Behind a 1.7 kg robot a small wheel hangs clear of the road and catches it when a gust tips it backward. This part carries that wheel and folds by hand through 90 degrees against the robot's back wall, which is 15 mm from the pivot axis. Datum is that vertical axis at the top of a plastic lug, whose bore tapers from 9.45 to 9.05 mm over 11.5 mm.

The wheel is 30 mm across and 10 mm wide; its axle is 125 mm out and 0.5 mm above datum, on a clamped sleeve 8 mm across and 12 mm long with an M5 screw. Folded, nothing may reach 144 mm from the axis, where a drive wheel turns. A keeper plate 11.7 mm below datum has holes on the axis and 37 mm out, and carries a 4 x 2.8 mm latch bolt with a 3 mm spring ending 33 mm out. A stop block, on the side to which the part folds, has one face 8 mm beside the axis and one 8 mm from it toward the wall. The wheel may take 17 N upward. Outdoors, -10 to 60 °C, 10,000 a year.

The load is modest and weight behind the robot is unwelcome, so this is a moulding in glass-filled nylon, gated at the heel so that the fibres run along it.

It is a 16 mm wide trough, open below, with 2 mm walls and a 2 mm top. Its depth falls from 19 mm at the root to 14 mm at the wheel. Where the trough begins, 83 mm from the axle, 17 N gives 1,410 N mm and about 4 MPa. Over the lug it is only 7.5 mm deep. Without the keeper's help, 17 N × 122 mm puts about 40 MPa on that section, which the material stands.

The end is a fork. Its cheeks are 12.1 mm apart at the axle, so they close on the 12 mm sleeve when the screw is tightened, and the wheel still turns. The cheeks end 132 mm out and the wheel 140 mm out, clear of the drive wheel.

Spigot, latch channel and screw bosses are moulded in, for thread-forming screws. The latch area is hollowed from above. A flat floor 2 mm above the channel would leave blocks 5.1 mm thick and 5.7 mm wide on both sides of it, against walls of 2 mm, and they would sink or hold voids. So the floor of the hollow has a groove 1.7 mm wide and 3.1 mm deep along each side wall, which leaves about 2 mm all round. Two slides form the axle holes.

The part in build123d (millimetres):

```python
"""Outrigger. Folds out behind, where its wheel rides clear of the road; a gust or the drives' own torque tilts the robot onto it.
The pivot axis is x = y = 0, the datum at the top of the lug is z = 33.5, and the wheel lies toward -y."""

import math
from build123d import *

LEFT, RIGHT = SIDES = (-1, 1)
DRAFT = 1
LEAN = math.tan(math.radians(DRAFT))
CUT = Mode.SUBTRACT
UNDER = 22
PILOT = 2.3
BOSS_D = 6.4
RIB = 1.8
ARM_W = 16
ARM_TOP = 41
HEEL = 12
LUG_R = 13
LUG_TOP = 33.5
SLEEVE_L = 12
AXLE_HOLE = 5.3
AXLE_SEAT = 10.6
SPIGOT_D = 9.2
KEEPER_Z = UNDER - 0.2
KEEPER_Y = -37
BOLT_W = 4
BOLT_TAIL = -24.5
SPRING_D = 3
SPRING_FITTED = 8.5
CHANNEL_TOP, CHANNEL_END = KEEPER_Z + SPRING_D + 0.1, BOLT_TAIL - SPRING_FITTED
RIGGER_L = 125
RIGGER_WALL = 2
RIGGER_BAYS = 3
ROLLER_R = 15
ROLLER_Z = 34
CHEEK_X = 7.75


def rect(x0, x1, y0, y1, r=0):
    with BuildSketch() as outline:
        with Locations(((x0 + x1) / 2, (y0 + y1) / 2)):
            RectangleRounded(abs(x1 - x0), abs(y1 - y0), r) if r else Rectangle(abs(x1 - x0), abs(y1 - y0))
    return outline.sketch


def polygon(*corners):
    turn = sum(a[0] * b[1] - a[1] * b[0] for a, b in zip(corners, corners[1:] + corners[:1]))
    with BuildSketch() as outline:
        Polygon(*(corners if turn > 0 else corners[::-1]), align=None)
    return outline.sketch


def draw(outline, z0, z1, draft=DRAFT, mode=Mode.ADD, on=Plane.XY):
    """Extrudes an outline from z0 to z1 of a plane; it narrows by the draft on its way."""
    prism = extrude(outline, abs(z1 - z0), dir=(0, 0, z1 - z0), mode=Mode.PRIVATE).solid()
    if draft:
        prism = prism.draft(prism.faces() - prism.faces().filter_by(Plane.XY), Plane.XY, draft * math.copysign(1, z1 - z0))
    return add(prism.moved(on.offset(z0).location), mode=mode)


def post(d, z0, z1, draft=DRAFT, mode=Mode.ADD, on=Plane.XY, at=(0, 0)):
    """A round boss or hole, d across at z0."""
    with BuildSketch() as outline:
        with Locations(at):
            Circle(d / 2)
    return draw(outline.sketch, z0, z1, draft, mode, on)


def turn(*profile, mode=Mode.ADD):
    """Revolves a profile of (radius, z) about z."""
    return add(revolve(polygon(*profile).moved(Plane.XZ.location), Axis.Z, mode=Mode.PRIVATE), mode=mode)


def hole(d, z0, z1, lead=0.4, draft=0):
    """A hole along z with a lead-in at z0."""
    way = math.copysign(lead, z1 - z0)
    turn((0, z0), (d / 2 + lead, z0), (d / 2, z0 + way), (d / 2 - abs(z1 - z0) * math.tan(math.radians(draft)), z1), (0, z1), mode=CUT)


def spigot():
    r, end = SPIGOT_D / 2, SPIGOT_D / 2 - (LUG_TOP - KEEPER_Z) * LEAN
    turn((0, KEEPER_Z), (end - 0.3, KEEPER_Z), (end, KEEPER_Z + 0.3), (r, LUG_TOP - 0.3), (r + 0.3, LUG_TOP), (0, LUG_TOP))


def latch_channel(mouth=-LUG_R, mode=CUT):
    """Open toward the keeper; it guides the bolt, and its end seats the spring."""
    half = BOLT_W / 2 + 0.15
    draw(rect(-half, half, mouth, CHANNEL_END - 0.05), KEEPER_Z, CHANNEL_TOP, 1.5, mode)


def rigger_side():
    nose, knee, cheek = -LUG_R - 0.5, KEEPER_Y - 5, ARM_TOP - ROLLER_Z
    with BuildSketch() as outline:
        add(polygon((HEEL + 1, LUG_TOP), (HEEL + 1, ARM_TOP), (-RIGGER_L - cheek, ARM_TOP), (0.3 - RIGGER_L - cheek, ROLLER_Z - cheek), (knee, KEEPER_Z), (nose, KEEPER_Z), (nose + 0.2, LUG_TOP)))
        fillet(outline.vertices().sort_by(Axis.X)[1], cheek - 1)
    return outline.sketch


half, skin, nose = ARM_W / 2, ARM_TOP - RIGGER_WALL, -LUG_R - 0.5
inner, knee, fork = half - RIGGER_WALL, KEEPER_Y - 5, ROLLER_R + 2.5 - RIGGER_L
ribs = [knee + (fork + RIGGER_WALL - RIB / 2 - knee) * k / RIGGER_BAYS for k in range(RIGGER_BAYS + 1)]
bays = [(HEEL - RIGGER_WALL, 2.5), (-2.5, nose + 1)] + [(CHANNEL_END - RIGGER_WALL if a == knee else a - RIB / 2, b + RIB / 2) for a, b in zip(ribs, ribs[1:])]
with BuildPart() as rigger:
    draw(rect(-half, half, -RIGGER_L - ARM_W, HEEL), ARM_TOP, KEEPER_Z, 0.6)
    draw(rigger_side(), -ARM_W, ARM_W, 0, Mode.INTERSECT, Plane.YZ)
    for y0, y1 in bays:
        draw(rect(-inner, inner, y0, y1, 1), KEEPER_Z, skin, 0.6, CUT)
    draw(rect(-inner, inner, nose - RIGGER_WALL, CHANNEL_END, 1), ARM_TOP, KEEPER_Z + RIGGER_WALL, 0.6, CUT)
    hood = BOLT_W / 2 + 0.15 + RIGGER_WALL  # walls and roof of the latch channel, with a groove on either side that keeps the thickness even
    draw(rect(-hood, hood, nose - 1, CHANNEL_END - 1), KEEPER_Z + 1, CHANNEL_TOP + RIGGER_WALL, 0.6)
    gap = SLEEVE_L / 2 + 0.05 + (ROLLER_Z - KEEPER_Z) * math.tan(math.radians(0.6))
    draw(rect(-gap, gap, -RIGGER_L - ARM_W, fork, 1), KEEPER_Z, ARM_TOP, 0.6, CUT)
    for side in SIDES:
        post(AXLE_SEAT, side * half, side * CHEEK_X, 10, CUT, Plane.YZ, (-RIGGER_L, ROLLER_Z))
    post(AXLE_HOLE, -half, half, 0, CUT, Plane.YZ, (-RIGGER_L, ROLLER_Z))
    post(SPIGOT_D + 0.8, skin, LUG_TOP, 0.6)
    spigot()
    hole(4.1, KEEPER_Z, skin, draft=0.5)  # for a tapping screw 4.8
    with Locations((0, KEEPER_Y)):
        post(BOSS_D + 0.4, skin, KEEPER_Z, 0.6)
        hole(PILOT + 0.2, KEEPER_Z, skin, 0.2, 0.5)
    latch_channel()

result = rigger.part
```
